Stacked to 99 mm, this sheet forms the core of a nine-coil servo motor, with one coil on each tooth. The rotor inside is 29.6 mm across, has six poles with 0.95 T in the gap and turns at up to 6,000 rpm; the aluminium housing outside has a 63 mm bore, must grip the core at up to 95 °C, and has an M4 set screw whose tip ends 29.9 mm from the axis, 4.4 mm to one side of a tooth's middle, to hold 8.7 N m if the grip fails. Moulded end pieces locate by 1.5 mm pegs behind each tooth, 29.4 mm from the axis, the winding needle needs a 2.2 mm lane between teeth, and the yearly need is 990,000.

The field alternates at 300 Hz, so the core is laminated: 0.5 mm electrical steel, stamped in a progressive die. The outside is 63.08 mm for a shrink fit, and the bore of 30.6 mm leaves 0.5 mm to the rotor.

Teeth are 5.5 mm wide and carry 0.95 x 15.3 / 3 x 1.73 / 5.5 = 1.5 T. The yoke behind the slots is 3.5 mm and carries about 1.4 T. Slots open 2.4 mm, just past the needle's lane. Their corners are rounded to 0.5 mm, so that a folded liner can lie against them.

A 4.3 mm keyway takes the set screw. It leaves 2.6 mm of yoke at that one place, which runs near 1.9 T; I accept that. Nine 1.6 mm holes take the pegs.

The model, in build123d:

```python
"""Stator sheet."""

import math
from build123d import *

HOUSING_BORE = 63
SHEET = 0.5
TEETH = 9
STATOR_D, STATOR_BORE = HOUSING_BORE + 0.08, 30.6  # shrunk in; a set screw in the keyway holds it when the housing is hot
KEYWAY_X, KEYWAY_W, KEYWAY_FLOOR = 4.4, 4.3, 29.9
TOOTH_W, TOOTH_FROM, TOOTH_TO, SLOT_FLOOR = 5.5, 17, 27.3, 28
SLOT_MOUTH, TIP_ANGLE = 2.4, 45
PEG_D = 1.6
PEG_R = 29.4
LINER_T = 0.25
LINER_R = 0.25


def polar(r, angle):
    return r * math.cos(math.radians(angle)), r * math.sin(math.radians(angle))


def turned(point, angle):
    c, s = polar(1, angle)
    return (point[0] * c - point[1] * s, point[0] * s + point[1] * c, *point[2:])


def outline(corners, plane=Plane.XY):
    """A face from its corners, (x, y) or (x, y, radius)."""
    points, ends = [Vector(p[0], p[1]) for p in corners], []
    for k, (corner, here) in enumerate(zip(corners, points)):
        back, on = (points[k - 1] - here).normalized(), (points[(k + 1) % len(points)] - here).normalized()
        radius, half = corner[2] if len(corner) > 2 else 0, math.radians(back.get_angle(on)) / 2
        run, rise = radius / math.tan(half), radius / math.sin(half) - radius
        ends.append((here + back * run, here + (back + on).normalized() * rise, here + on * run) if radius else (here, here, here))
    edges = []
    for (start, middle, end), following in zip(ends, ends[1:] + ends[:1]):
        edges += [Edge.make_three_point_arc(start, middle, end)] if start != end else []
        edges += [Edge.make_line(end, following[0])] if end != following[0] else []
    face = Face(Wire(edges))
    return plane * (face if face.normal_at().Z > 0 else -face)


def lean(depth, angle):
    return depth * math.tan(math.radians(angle))


TIP_END = (TOOTH_FROM - 1.4, TOOTH_W / 2 + lean(1.4, TIP_ANGLE))


def slot_corners(inset=0.0):
    """One side of a stator slot, in the frame of the tooth beside it: root of the tip, root of the tooth, corner of the floor."""
    flank, yoke = TOOTH_W / 2 + inset, TOOTH_TO - inset
    return [(TOOTH_FROM + lean(inset, TIP_ANGLE / 2), flank), (yoke, flank), (yoke, slot_floor(yoke, inset))]


def slot_floor(x, inset):
    """How far from a tooth's middle the floor of the slot beside it lies."""
    c, s = polar(1, 180 / TEETH)
    return (SLOT_FLOOR - inset - x * c) / s


def slot_outline():
    """A stator slot about the x axis, from inside the bore."""
    lip = (turned(TIP_END, -180 / TEETH)[0], -SLOT_MOUTH / 2)
    side = [(STATOR_BORE / 2 - 1, -SLOT_MOUTH / 2), lip, *[(*turned(p, -180 / TEETH), LINER_R + LINER_T) for p in slot_corners()]]
    return [*side, *[(p[0], -p[1], *p[2:]) for p in reversed(side)]]


with BuildPart() as sheet:
    with BuildSketch():
        Circle(STATOR_D / 2)
        Circle(STATOR_BORE / 2, mode=Mode.SUBTRACT)
        with PolarLocations(0, TEETH, 180 / TEETH):
            add(outline(slot_outline()), mode=Mode.SUBTRACT)
        with PolarLocations(PEG_R, TEETH):
            Circle(PEG_D / 2, mode=Mode.SUBTRACT)
        with Locations((KEYWAY_FLOOR + 2, -KEYWAY_X)):
            RectangleRounded(4, KEYWAY_W, 0.4, mode=Mode.SUBTRACT)
    extrude(amount=SHEET)

result = sheet.part
```
